An M8 bolt clamps a bracket to a hollow square post, 50.8 mm wide with 3 mm walls, and this piece must keep the post from crushing under 10 kN of bolt force. Measured from the outer face on the bolt head's side, that wall has a 13.5 mm hole, and the opposite wall starts 47.8 mm in and has a 9 mm hole; the piece goes in from outside after the post is painted. Four are used per machine, 48 a year, indoors.

The bolt force should pass straight from the head to the far wall. A plain tube does this: it slips through the 13.5 mm hole, stops against the far wall because it is wider than the 9 mm hole there, and ends flush with the outer face at 47.8 mm.

Tube of 12.7 mm outside and 8.7 mm inside leaves 0.8 mm of play in the hole and 0.7 mm around the bolt. Its ring has 67 mm², so 10 kN gives 149 MPa, below the 235 MPa yield of S235. A 1 mm wall would have 37 mm² and reach 270 MPa.

It is sawn from stock and needs no other machining. Zinc plating protects it, since paint would fill the small clearances.

The part in OpenSCAD (millimetres):

```openscad
// Post sleeve.

$fn = 96;

tube_wall = 3;
portal_post = 50.8;
post_sleeve = [12.7, 8.7, portal_post - tube_wall];  // keeps the bolts from crushing the post
eps = 0.01;

module ring(outside, bore, length) {
    difference() {
        cylinder(d = outside, h = length);
        translate([0, 0, -eps])
            cylinder(d = bore, h = length + 2 * eps);
    }
}

ring(post_sleeve[0], post_sleeve[1], post_sleeve[2]);
```
